- Wearing face between a gripper's steel jaws and one aluminium cheek of its body; one on each cheek, 3,000 a year.
- Datum: the body's front face and the bore axis.
- The slot is 18.5 ±0.02 mm wide, 64 mm high and open at both ends. It narrows at a step 29.5 mm behind the front.
- The jaws are 16.88 ±0.01 mm wide.
- Two 6 mm pins cross the slot 18.8 mm behind the front, 11.25 mm either side of the axis.
- Total side play of a jaw, with both liners in: never tight, never over 0.2 mm.
- Motion: jaws slide 8 mm each way, up to 180 cycles a minute.
- Side load: a 0.8 kg part's weight, 8 N, plus knocks.
- Must be replaceable with hand tools; greased, dusty.

Thickness is the size that matters. Hard spring strip of 0.76 mm leaves 18.5 - 16.88 - 2 x 0.76 = 0.10 mm of play. Precision strip holds ±0.025 mm, so with the slot's and jaws' limits the play stays between 0.02 and 0.18 mm. Ordinary strip with twice that tolerance could bind.

The strip comes hard and to thickness, so only its outline is left to make. Laser cutting does that with no tool to pay for; tumbling takes off the burr.

The plate is 29.2 x 63.6 mm. It starts 0.2 mm behind the body's front and ends 0.1 mm short of the step, which keeps it from sliding back. Two 6.3 mm holes hang it on the pins with 0.15 mm all round, so it needs no screws or glue and comes away once the pins are out. Its corners are rounded to 1.5 mm.

The part in build123d (millimetres):

```python
"""Liner. Flat, with its origin between the guide pins: x along the bore."""

from build123d import *

GUIDE_Y, GUIDE_SPAN = 18.8, 22.5
LINER_T, LINER_L, LINER_H, LINER_R = 0.76, 29.2, 63.6, 1.5  # the slot's step stops it at the pins
LINER_FRONT = 0.2
LINER_HOLE = 6.3
GUIDE_Z = GUIDE_SPAN / 2

with BuildPart() as liner:
    with BuildSketch():
        with Locations((LINER_FRONT - GUIDE_Y, 0)):
            RectangleRounded(LINER_L, LINER_H, LINER_R, align=(Align.MIN, Align.CENTER))
        with GridLocations(0, 2 * GUIDE_Z, 1, 2):
            Circle(LINER_HOLE / 2, mode=Mode.SUBTRACT)
    extrude(amount=LINER_T)

result = liner.part
```
